This arm carries the left drive wheel of a 64 kg indoor robot and lets it follow the floor, swinging ±4°. Take x forward from the wheel axle, y left from the robot's middle, z up from the floor.

The axle is at z = 75. A bearing housing with an 82 mm flange seats on your outer face at y = 164. From inboard comes a gearmotor, 60 mm square, with a 42 mm pilot that is 7 mm long and must enter the housing by at least 2 mm. Four M5 screws on a 70 mm circle, at 45°, hold both.

The pivot is a 12 mm pin at x = 142, z = 47, in 14 mm bushes with 1 mm flanges, between bracket legs 82.6 mm apart about y = 124. A 32 mm spring pushes down at x = 102, y = 124 on a seat at z = 34. Stops meet the same level there and at x = 182, y = 105.

A caster sweeps 63 mm round x = 220, y = 178. Stay above z = 28. The tyre's middle is at y = 210 and may carry 314 N. 250 a year.

I fold the arm from one 4 mm S235 blank: a channel 80 mm wide, open at the top, with its web as the seat for spring and stops. The flanged bushes then leave 0.3 mm of play a side between the bracket's legs.

The outer wall runs on past the channel as a plate for the gearmotor. At 4 mm thick it lets the pilot reach 3 mm into the housing. The channel starts at x = 31, just clear of the 60 mm gearmotor.

The wheel stands 86 mm outside the channel's middle, so the arm is twisted by 314 x 0.086 = 27 N m. On this open section that makes just under 40 MPa of shear, low for the steel. The outer wall slopes from z = 105 at the motor to 61 just ahead of the pivot.

Ahead of the pivot the caster needs room, so only the inner wall and the web up to y = 118 go on to the front stop. The bush holes are reamed in line after bending, and the arm is tumbled and zinc plated.

CAD program (OpenSCAD, mm):

```openscad
// Left arm.
// A channel from the gearbox to the pivot; its inner wall and part of its web run on to the droop stop.

$fn = 96;
eps = 0.01;

CLEAR_5 = 5.5;  // ISO 273 clearance hole
BEND_R = 5;  // inside radius
WHEEL_D = 150;
AXLE_Z = WHEEL_D / 2;
ARM_T = 4;
ARM_Y = [84, 164];
ARM_LOW = 30;
ARM_TOP = 61;
PIVOT_X = 142;  // long and low, so that only a third of a wheel's pull comes back as lift
PIVOT_Z = 47;
BUSH_D = 14;
PIVOT_EYE = 13;
STOP_REACH = 40;
DROOP_Y = 105;
PAD_D = 20;
BEARING_D = 42;
FLANGE_PCD = 70;
GEARBOX_SQUARE = 60;

PILOT_D = BEARING_D + 0.5;
BUSH_SEAT = BUSH_D - 0.02;

inner = ARM_Y[0];
outer = ARM_Y[1];
half = GEARBOX_SQUARE / 2;
root = half + 1;
bend = ARM_LOW + ARM_T + BEND_R;
end = PIVOT_X + PIVOT_EYE;
tail = PIVOT_X + STOP_REACH + PAD_D / 2;

// Holes along y, from the plane at y towards the left; points are [x, z].
module drill(y, points, diameter, depth) {
    for (p = points)
        translate([p[0], y - eps, p[1]])
            rotate([-90, 0, 0])
                cylinder(d = diameter, h = depth + 2 * eps);
}

// A plate in x and z, with its left face at y = outer.
module outer_plate() {
    translate([0, outer, 0])
        rotate([90, 0, 0])
            linear_extrude(ARM_T)
                children();
}

// A block with its two lower corners rounded.
module trough(y0, y1, z0, z1, r) {
    hull() {
        for (y = [y0 + r, y1 - r])
            translate([y, z0 + r])
                circle(r);
        translate([y0, z1 - 1])
            square([y1 - y0, 1]);
    }
}

module rounded_rectangle(size, r) {
    hull()
        for (x = [r, size[0] - r], y = [r, size[1] - r])
            translate([x, y])
                circle(r);
}

module channel() {
    difference() {
        translate([root, 0, 0])
            rotate([90, 0, 90])
                linear_extrude(tail - root)
                    difference() {
                        trough(inner, outer, ARM_LOW, ARM_TOP, BEND_R + ARM_T);
                        trough(inner + ARM_T, outer - ARM_T, ARM_LOW + ARM_T, ARM_TOP + 1, BEND_R);
                    }
        translate([end, DROOP_Y + PAD_D / 2 + 3, ARM_LOW - eps])
            linear_extrude(ARM_TOP + 2 * eps)
                rounded_rectangle([tail, outer], 6);
    }
}

module seat() {
    hull() {
        for (z = [AXLE_Z - half + 5, AXLE_Z + half - 5])
            translate([-half + 5, z])
                circle(5);
        translate([0, AXLE_Z - half])
            square([root, GEARBOX_SQUARE]);
    }
}

module left_arm() {
    difference() {
        union() {
            channel();
            outer_plate() {
                polygon([[root, bend], [end, bend], [end, ARM_TOP], [root, AXLE_Z + half]]);
                seat();
            }
        }
        drill(outer - ARM_T, [[0, AXLE_Z]], PILOT_D, ARM_T);
        drill(outer - ARM_T,
              [for (a = [45, 135, 225, 315]) [FLANGE_PCD / 2 * cos(a), AXLE_Z + FLANGE_PCD / 2 * sin(a)]],
              CLEAR_5, ARM_T);
        drill(inner, [[PIVOT_X, PIVOT_Z]], BUSH_SEAT, outer - inner);
    }
}

left_arm();
```
